The part holds the lenses of a laser head and is cooled by water from outside. Heights count up from the head body's top face.

Below: the body has a 72 mm recess, 4 mm deep, and four M5 threads on an 84 mm circle. Inside: three lenses, 38.1 mm across and 8 mm thick, with two 42 mm spacers between them; the lowest lens sits at 6 mm, and the beam needs 34 mm clear. Above: a cap at 120 mm presses the stack down and takes four M4 screws on a 47 mm circle.

Round it goes a jacket, slid on from above, that stands from 8 to 120 mm. Its bore is 62 mm up to 98 mm and 56 mm beyond. Water enters and leaves at 42 and 86 mm and must not leak at either end. Forty a year.

Everything here is round and has to be concentric, so I turn it from 6061, which also carries heat well from the lenses to the water.

A 72 mm spigot centres the tube in the body, and a 96 mm flange, 8 mm thick, takes the M5 screws. The bore is 38.2 mm for the lenses. At 6 mm it steps down to 34 mm, leaving a ledge 1.6 mm wide, inside its chamfer, under the lowest lens.

Outside, the tube fits the jacket at 62 mm up to a height of 30 mm, then drops to 56 mm. Between there and 98 mm this leaves a 3 mm water space, with both ports opening into it. One O-ring groove lies in each fit, 1.6 mm deep for a 2 mm cord. Because the upper fit is smaller, the jacket's wide end passes the upper ring without scraping it.

The M4 threads are 7.5 mm deep, and their drill holes end above the upper groove.

CAD program (CadQuery, mm):

```python
"""Lens tube."""

import cadquery as cq

LEAD = 0.5  # lead-in chamfer
PLAY = 0.06  # pilots and running fits, off the shaft
PITCH = {3: 0.5, 4: 0.7, 5: 0.8, 6: 1, 8: 1.25, 10: 1.5, 12: 1.75, 16: 2, 20: 2.5, 24: 3}
CLEAR = {3: 3.4, 4: 4.5, 5: 5.5, 6: 6.6, 8: 9, 10: 11, 12: 13.5, 16: 17.5, 20: 22}
LENS_D = 38.1
LENS_TUBE_H = 120
OPTIC_PCD = 84
OPTIC_PILOT = 72
LENS_SEAT = 6

pilot_r = (OPTIC_PILOT - PLAY) / 2
flange_r = 96 / 2
shoulder_r = (62 - PLAY) / 2
tube_r = (56 - PLAY) / 2
stop_r = 34 / 2
bore_r = (LENS_D + 0.1) / 2

# Half section as (radius, z)
profile = [
    # outside, upward
    (pilot_r - LEAD, -3),
    (pilot_r, -3 + LEAD),
    (pilot_r, 0),
    (flange_r - LEAD, 0),
    (flange_r, LEAD),
    (flange_r, 8 - LEAD),
    (flange_r - LEAD, 8),
    (shoulder_r, 8),
    # groove in the 62 diameter
    (shoulder_r, 17),
    (58.8 / 2, 17),
    (58.8 / 2, 19.8),
    (shoulder_r, 19.8),
    (shoulder_r, 30 - LEAD),
    (shoulder_r - LEAD, 30),
    (tube_r, 30),
    # groove in the 56 diameter
    (tube_r, 107),
    (52.8 / 2, 107),
    (52.8 / 2, 109.8),
    (tube_r, 109.8),
    (tube_r, LENS_TUBE_H - LEAD),
    (tube_r - LEAD, LENS_TUBE_H),
    # bore, downward
    (bore_r + LEAD, LENS_TUBE_H),
    (bore_r, LENS_TUBE_H - LEAD),
    (bore_r, LENS_SEAT),
    (stop_r + LEAD, LENS_SEAT),
    (stop_r, LENS_SEAT - LEAD),
    (stop_r, -3 + LEAD),
    (stop_r + LEAD, -3),
]

body = cq.Workplane("XZ").polyline(profile).close().revolve(360, (0, 0, 0), (0, 1, 0))

# Clearance holes in the flange
body = (
    body.copyWorkplane(cq.Workplane("XY", origin=(0, 0, 8)))
    .polarArray(OPTIC_PCD / 2, 45, 360, 4)
    .hole(CLEAR[5], 8)
)

# M4 threads at their major diameter, drilled two pitches deeper
result = (
    body.copyWorkplane(cq.Workplane("XY", origin=(0, 0, LENS_TUBE_H)))
    .polarArray(47 / 2, 45, 360, 4)
    .hole(4, 7.5)
    .polarArray(47 / 2, 45, 360, 4)
    .hole(4 - PITCH[4], 7.5 + 2 * PITCH[4])
)
```
